Installers see this side of the keypad: it shields the electronics and backs the board against hard pushes on the keys. Origin: centre of the face's front, y up, depth backwards, mm.
- Board: 88×106, back at depth 12.6; 2.5×8 screws pass through it at (±38, 18), (±38, −31.5), and need 5 of thread beyond its 1.6 thickness
- Keys at x −19, 0, 19 and y 18, 1.5, −15, −31.5; 150 N on any one
- Chassis: inside 97.2×114.2 round the cover's front, floor at depth 3.6
- Terminal socket: 50.9×7.3, top at y 52, to depth 21.8; plug 49.5×11.1 behind it to 30.8, pulled by its ends
- Four three-pin headers, 7.6 wide, at x ±8.25, ±24.75, y 9.75, each with a jumper on either pair of pins; handles from depth 22.1 to 29.6, worked by hand
- Sounder at (−29, −44)
- Drips from above; total depth under 35
- 20,000 a year

Fingers need room at the plug and jumpers, while the keys need stiff backing, so the back is stepped rather than flat. It is moulded in ABS with 1.8 mm walls, and every opening lies along the pull, so the mould needs no slides.

The box is 95.4 × 111 mm and ends at depth 30 mm. At the plug's ends and top it steps down 8.2 mm and leaves over 15 mm at each end for finger and thumb. A dish 7.5 mm deep frees the jumpers' handles, which stay below the back. The top wall roofs the board.

Behind each key a hollow post meets the board. Its 13.9 mm² carry 150 N at 11 MPa. Ribs tie the posts to four screw towers. The towers' 1.4 mm floors clamp the board and leave the screws 5 mm of thread. The ribs stop 2.4 mm short of the board. Nine 2 mm holes let the sounder be heard.

The model, in FreeCAD:

```python
"""Rear cover."""

import math

import FreeCAD as App
import Part
from FreeCAD import Vector

DRAFT, FINE_DRAFT, SHUT_DRAFT, ROOT_R = 1, 0.5, 3, 0.5
COLUMNS, ROWS, PITCH_X, PITCH_Y, TOP_ROW = 3, 4, 19, 16.5, 18
FIELD_Y = TOP_ROW - (ROWS - 1) * PITCH_Y / 2
KEYS = [((1 - column) * PITCH_X, TOP_ROW - row * PITCH_Y) for row in range(ROWS) for column in range(COLUMNS)]
SEAT_Z = 2.4
WALL = 2
LEDGE_Z = SEAT_Z + WALL
BOARD_T = 1.6
BOARD_Z = 11
BOARD_BACK = BOARD_Z + BOARD_T
CLEAR_D = 2.9
COVER_SCREWS = [(x, y) for x in (-38, 38) for y in (TOP_ROW, 2 * FIELD_Y - TOP_ROW)]
WAYS = 13
WAY_PITCH = 3.81
TERMINAL_Y = 49
SOCKET_HIGH = 9.2
SOCKET_WALL = 0.7
SOCKET_TOP = TERMINAL_Y + 3
PLUG_W = WAYS * WAY_PITCH
PLUG_H = 11.1
PLUG_Z = BOARD_BACK + SOCKET_HIGH
JUMPER_Y, JUMPER_PITCH = TOP_ROW - PITCH_Y / 2, 16.5
HEADERS = [((n - 1.5) * JUMPER_PITCH, JUMPER_Y) for n in range(4)]
SOUNDER = (-29, -44)
DEPTH, COVER_W, COVER_H, COVER_R, COVER_EDGE_R = 30, 95.4, 111, 3, 2.2
COVER_Z, COVER_WALL, TOWER_D, TOWER_BORE, TOWER_FLOOR = LEDGE_Z + WALL + 0.5, 1.8, 9.2, 6.4, 1.4
POST_D, POST_BORE, RIB_T, RIB_DEEP = 5.5, 3.1, 1.4, 13.2
DISH_W, DISH_H, DISH_DEEP, HATCH_W, HATCH_H, PLUG_PLAY, SOUND_D, SOUND_PITCH = 60, 29, 7.5, 8.6, 3.6, 0.6, 2, 4
NICHE_Y, FINGER_ROOM = 42.5, 16


def at(depth, solid, places=((0, 0),)):
    """Copies of the solid on the plane at this depth, facing the back."""
    return [solid.translated(Vector(x, y, depth)) for x, y in places]


def ahead(depth, solid, places=((0, 0),)):
    """Copies of the solid on the plane at this depth, facing the front."""
    return at(depth, solid.rotated(Vector(0, 0, 0), Vector(0, 1, 0), 180), places)


def narrowing(length, taper):
    """How far a drafted side moves in over this length."""
    return length * math.tan(math.radians(taper))


def wedge(width, height, length, in_x, in_y):
    """A centred block whose sides move in by in_x and in_y towards its far end."""
    x, y = width / 2, height / 2
    solid = Part.makeWedge(-x, 0, -y, in_y - y, in_x - x, x, length, y, y - in_y, x - in_x)
    return solid.rotated(Vector(0, 0, 0), Vector(1, 0, 0), 90)


def pin(d, length, taper):
    """A drafted round pin."""
    return Part.makeCone(d / 2, d / 2 - narrowing(length, taper), length)


def rounded(width, height, radius, length, taper, edge_r=0):
    """A drafted block with rounded corners, and with an edge_r a rounded far end."""
    draft = narrowing(length, taper)
    x, y = width / 2 - radius, height / 2 - radius
    parts = [wedge(2 * x, height, length, 0, draft)]
    for corner_x, corner_y, angle in ((x, y, 0), (-x, y, 90), (-x, -y, 180), (x, -y, 270)):
        corner = Part.makeCone(radius, radius - draft, length, Vector(0, 0, 0), Vector(0, 0, 1), 90)
        corner = corner.rotated(Vector(0, 0, 0), Vector(0, 0, 1), angle)
        parts.append(corner.translated(Vector(corner_x, corner_y, 0)))
    solid = wedge(width, 2 * y, length, draft, 0).multiFuse(parts).removeSplitter()
    if edge_r:
        end = [edge for edge in solid.Edges if all(abs(v.Z - length) < 1e-4 for v in edge.Vertexes)]
        solid = solid.makeFillet(edge_r, end)
    return solid


def make_cover_blank(inset=0):
    """The solid that the cover encloses, or with an inset the room inside it."""
    blank = at(
        COVER_Z,
        rounded(
            COVER_W - 2 * inset,
            COVER_H - 2 * inset,
            COVER_R - inset,
            DEPTH - inset - COVER_Z,
            DRAFT,
            COVER_EDGE_R - inset,
        ),
    )[0]
    # A dish gives finger and thumb room at the jumpers' handles
    dish = ahead(
        DEPTH,
        rounded(
            DISH_W + 2 * inset,
            DISH_H + 2 * inset,
            COVER_R + inset,
            DISH_DEEP + inset,
            DRAFT,
            ROOT_R + inset,
        ),
        [(0, JUMPER_Y)],
    )
    # At the top the back steps down to the socket, so that finger and thumb take the plug by its ends
    niche = ahead(
        DEPTH,
        rounded(
            PLUG_W + 2 * (FINGER_ROOM + inset),
            COVER_H / 2,
            COVER_R + inset,
            DEPTH - PLUG_Z + inset,
            SHUT_DRAFT,
            ROOT_R + inset,
        ),
        [(0, NICHE_Y - inset + COVER_H / 4)],
    )
    return blank.cut(dish).cut(niche)


inside, blank = DEPTH - COVER_WALL, make_cover_blank()

# A post backs the board behind every key, and a grid of ribs carries a blow from it to the screw towers
rib_draft = narrowing(RIB_DEEP, FINE_DRAFT)
frame = ahead(
    inside,
    wedge(COVER_W, RIB_T, RIB_DEEP, rib_draft, rib_draft),
    [(0, TOP_ROW - row * PITCH_Y) for row in range(ROWS)],
)
rib_top, rib_end = JUMPER_Y + DISH_H / 2 + COVER_WALL / 2, KEYS[-1][1]
frame += ahead(
    inside,
    wedge(RIB_T, rib_top - rib_end, RIB_DEEP, rib_draft, rib_draft),
    [((1 - column) * PITCH_X, (rib_top + rib_end) / 2) for column in range(COLUMNS)],
)
for places, d, taper in ((COVER_SCREWS, TOWER_D, DRAFT), (KEYS, POST_D, FINE_DRAFT)):
    frame += ahead(inside, pin(d, inside - BOARD_BACK, taper), places)
cover = frame[0].multiFuse(frame[1:]).removeSplitter()
cover = cover.cut(at(BOARD_BACK, pin(POST_BORE, inside - BOARD_BACK, FINE_DRAFT), KEYS))
cover = cover.common(blank)

# Shell; its top wall roofs the board against drips
cover = cover.fuse(blank.cut(make_cover_blank(COVER_WALL))).removeSplitter()

# Screw wells
cover = cover.cut(ahead(DEPTH, pin(TOWER_BORE, DEPTH - BOARD_BACK - TOWER_FLOOR, DRAFT), COVER_SCREWS))
cover = cover.cut(at(BOARD_BACK, Part.makeCylinder(CLEAR_D / 2, TOWER_FLOOR), COVER_SCREWS))

# Window for the terminals' socket and plug, sound holes, and a hatch for each jumper
window = rounded(
    PLUG_W + 2 * (SOCKET_WALL + PLUG_PLAY),
    PLUG_H + 2 * PLUG_PLAY,
    ROOT_R,
    DEPTH - PLUG_Z + COVER_WALL,
    -DRAFT,
)
cover = cover.cut(at(PLUG_Z - COVER_WALL, window, [(0, SOCKET_TOP - PLUG_H / 2)]))
sound_holes = [
    (SOUNDER[0] + column * SOUND_PITCH, SOUNDER[1] + row * SOUND_PITCH)
    for column in (-1, 0, 1)
    for row in (-1, 0, 1)
]
cover = cover.cut(at(inside, Part.makeCylinder(SOUND_D / 2, COVER_WALL), sound_holes))
hatch = Part.makeBox(HATCH_W, HATCH_H, COVER_WALL, Vector(-HATCH_W / 2, -HATCH_H / 2, 0))
upright = [edge for edge in hatch.Edges if abs(edge.Vertexes[0].Z - edge.Vertexes[1].Z) > COVER_WALL / 2]
hatch = hatch.makeFillet(ROOT_R, upright)
cover = cover.cut(at(inside - DISH_DEEP, hatch, HEADERS))

result = cover.removeSplitter()
Part.show(result)
```
